Closes the tub of a camera boom, IP66, 50 a year. Coordinates are in mm from the boom's pivot, along and across.

- Tub edge: (-24,±54), (-54,±20), (78,-54), (136,3), (317,78), (412,72), (434,94), (434,124), (416,142), (346,150), (110,54).
- M3 threads: (165,71), (180,27), (315,83), (410,77.5), (414,136.5), (346,144.5).
- Joint cover on top: M4 screws through the lid at (-48.5,±17.5), (-21.5,±48.5), (75,-48.5), (123,-2), (105,48.5). Cables rise from the pivot into it.
- Board sockets lie under the line (192,57) to (232,73) and are serviced with the lid on. A hatch there has M3 screws at (254,66) and (244,97), and shares the first two threads.
- Tilt actuator at (397,109), fitted from inside: four M3 on a 38 mm circle. Its 27.8 mm output carries an O-ring 25 × 1.5 in a groove of 25.5 mm root, 0.5 to 2.5 mm above the lid's inner face.
- It carries a 1.5 kg camera head.

The O-ring settles the thickness. Its groove ends 2.5 mm above the inner face, so a 3 mm plate just covers it, and that is ample for a 1.5 kg head.

The seal bore is 28 mm. This leaves 1.25 mm for a cord of 1.49 mm, a squeeze of 16 %. On its groove the ring measures about 28.5 mm, so a square edge would shear it. A 20° cone, 1 mm deep, opens the inner mouth to 28.7 mm and blends into the bore with a 1 mm radius.

Outline, holes and two windows are cut by laser from aluminium sheet, and the seal bore is then machined. The large window at the root lets the cables rise into the joint cover. The small one, 69 × 26 mm, reaches the board's sockets. Beside it two holes are tapped M3 for the hatch.

The model, in build123d:

```python
"""Boom lid."""

from math import atan2, cos, degrees, dist, radians, sin, tan
from build123d import *

CLEARANCE = {3: 3.4, 4: 4.5, 5: 5.5, 6: 6.6, 8: 9, 10: 11}
CORNER = 8.5  # inside corners of the outline
DOWEL = (5, 12)
LID_T = 3
SMALL_TIP = [(-24, 54), (-54, 20), (-54, -20), (-24, -54)]
SMALL_SCREWS = [(u, s * v) for u, v in [(-48.5, 17.5), (-21.5, 48.5), (78, 48.5)] for s in (-1, 1)]
TILT_AT = (397, 109)
BOOM_OUTLINE = [*SMALL_TIP, (78, -54), (136, 3), (317, 78), (412, 72), (434, 94), (434, 124), (416, 142), (346, 150), (110, 54)]
BOOM_COVER_SCREWS = [*SMALL_SCREWS[:4], (75, -48.5), (123, -2), (105, 48.5)]
BOOM_LID_SCREWS = [(165, 71), (180, 27), (315, 83), (410, 77.5), (414, 136.5), (346, 144.5)]
BOOM_HATCH_SCREWS = [(254, 66), (244, 97)]
BOOM_WINDOW = [(192, 57), (232, 73)]
ACTUATOR_CIRCLE = 38
ACTUATOR_OUT = 28
SEAL_LEAD_L, SEAL_LEAD_ANGLE, SEAL_LEAD_R = 1, 20, 1  # ISO 3601-2 lead-in of the bores that these O-rings enter


def polar(r, angle, centre=(0, 0)):
    return centre[0] + r * cos(radians(angle)), centre[1] + r * sin(radians(angle))


def circle_of(d, count, phase=0, centre=(0, 0)):
    return [polar(d / 2, phase + 360 * k / count, centre) for k in range(count)]


def heading(a, b):
    return degrees(atan2(b[1] - a[1], b[0] - a[0]))


def outline(points, outer=0, inner=0):
    """A polygon with its outside and inside corners rounded."""
    if sum(a[0] * b[1] - a[1] * b[0] for a, b in zip(points, points[1:] + points[:1])) < 0:
        points = points[::-1]
    turns = [(heading(b, c) - heading(a, b)) % 360 for a, b, c in zip(points[-1:] + points, points, points[1:] + points[:1])]
    with BuildSketch() as sketch:
        Polygon(*points, align=None)
        for radius, convex in ((outer, True), (inner, False)):
            rounded = [p for p, turn in zip(points, turns) if (turn < 180) == convex]
            if radius and rounded:
                fillet([v for v in sketch.vertices() if any(dist((v.X, v.Y), p) < 1e-4 for p in rounded)], radius)
    return sketch.sketch


def discs(d, spots=((0, 0),)):
    with BuildSketch() as sketch:
        with Locations(*spots):
            Circle(d / 2)
    return sketch.sketch


def slot(a, b, width):
    with BuildSketch() as sketch:
        with Locations(((a[0] + b[0]) / 2, (a[1] + b[1]) / 2)):
            SlotCenterToCenter(dist(a, b), width, rotation=heading(a, b))
    return sketch.sketch


def level(axis, at):
    """The sketch plane across an axis: (y, z) across x, (x, z) across y, (x, y) across z, or parallel to a given plane."""
    return axis.offset(at) if isinstance(axis, Plane) else {"x": Plane.YZ.offset(at), "y": Plane.XZ.offset(-at), "z": Plane.XY.offset(at)}[axis]


def pad(sketch, start, end, axis="z", mode=Mode.ADD):
    run = level(axis, end).origin - level(axis, start).origin
    faces = [face.moved(level(axis, start).location) for one in (sketch if isinstance(sketch, list) else [sketch]) for face in one.faces()]
    extrude(faces, amount=run.length, dir=run.normalized(), mode=mode)


def pocket(sketch, start, end, axis="z"):
    pad(sketch, start, end, axis, Mode.SUBTRACT)


def holes(d, spots, start, end, axis="z"):
    pocket(discs(d, spots), start, end, axis)


def bore(d, start, end, at=(0, 0), axis="z"):
    holes(d, [at], start, end, axis)


def seal_bore(part, d, depth, at=(0, 0), axis="z"):
    """A bore that a shaft's O-ring enters from level 0, over a shallow cone that blends into it."""
    bore(d, 0, depth, at, axis)
    with Locations(level(axis, 0).location * Pos(*at)):
        Cone(d / 2 + SEAL_LEAD_L * tan(radians(SEAL_LEAD_ANGLE)), d / 2, SEAL_LEAD_L, align=(Align.CENTER, Align.CENTER, Align.MIN), mode=Mode.SUBTRACT)
    fillet(part.edges(Select.LAST).filter_by(GeomType.CIRCLE).sort_by(SortBy.RADIUS)[0], SEAL_LEAD_R)


def lid_holes(small, large=(), dowels=()):
    for d, spots in ((CLEARANCE[3], small), (CLEARANCE[4], large), (DOWEL[0], dowels)):
        if spots:
            holes(d, spots, 0, LID_T)


LID_WINDOW = [(-42, -16), (-18, -42), (66, -42), (66, 42), (-18, 42), (-42, 16)]  # under the joint cover

with BuildPart() as part:
    pad(outline(BOOM_OUTLINE, 4, CORNER), 0, LID_T)
    pocket(outline(LID_WINDOW, 8), 0, LID_T)
    pocket(slot(*BOOM_WINDOW, 26), 0, LID_T)  # over the driver board
    holes(3, BOOM_HATCH_SCREWS, 0, LID_T)
    seal_bore(part, ACTUATOR_OUT, LID_T, TILT_AT)
    lid_holes(BOOM_LID_SCREWS + circle_of(ACTUATOR_CIRCLE, 4, 45, TILT_AT), BOOM_COVER_SCREWS)

result = part.part
```
